Four cables, in a bundle about 17 mm thick, run through the hollow cast-iron shaft that turns a robot's forearm; the shaft turns up to 300° either way while they twist inside it, and its rough cored bore would wear their jackets, so 300 shafts a year need a lining. Measured inward from the shaft's rear end face, the bore is 62 mm as cast and straight from 20 to 390 mm, then widens to 90 mm at 470 mm. A plastic entry piece, pressed into the shaft's end once the lining is in it, offers a socket of 57.84 mm bore from 4 to 19 mm, with a shoulder at 4 mm whose opening is 52 mm; the bore is dry, at 5 to 40 °C.

The cables need a smooth wall along the straight part of the bore, and boring nearly 400 mm of cored iron just for that is slow work. A plain plastic tube does it. I choose acetal because cable jackets slide on it without grease and it doesn't rust.

The bore is 52 mm, the same as the opening in the entry piece, so the cables cross no step at the joint. The outside is 58 mm, which is 0.16 mm over the socket: the tube presses in, stops on the shoulder and is gripped over about 14 mm. That leaves a 3 mm wall and 2 mm of nominal room all round for an uneven casting.

The tube is 376 mm long. It starts at the shoulder and ends 380 mm in, 10 mm before the bore widens. Both diameters are constant, but it can't simply be sawn from extruded tube, whose outside varies by more than the 0.16 mm of press. It is turned and bored from thicker acetal tube, with the outside held to 58 ± 0.05 mm where it is gripped, and needs no tooling of its own.

The twisting cables leave the tube at its inner end, and would rub on a square edge there. So the bore's edge is rounded to 1 mm at that end, which leaves 2 mm of the 3 mm wall flat. The other end stays square, to meet the shoulder without a groove; it is the one that goes into the socket.

CAD program (CadQuery, mm):

```python
"""Shaft liner. Keeps the twisting cables off the shaft's cored bore.

It lies along z: the shaft's rear end face is at z = -250, and +z leads into the bore.
"""

import cadquery as cq

CASE_BACK = -252
LINER, LINER_END = (52, 58), 130  # bore and outside
LINER_EDGE = 1  # rounds the bore's inner end, where the twisting cables leave it


def sleeve(bore, outside, z0, z1, edge):
    """A tube whose bore is rounded at z1."""
    return (
        cq.Workplane("XY", origin=(0, 0, z0))
        .circle(outside / 2)
        .circle(bore / 2)
        .extrude(z1 - z0)
        .faces(">Z")
        .edges(cq.selectors.RadiusNthSelector(0))
        .fillet(edge)
    )


result = sleeve(*LINER, CASE_BACK + 6, LINER_END, LINER_EDGE)
```
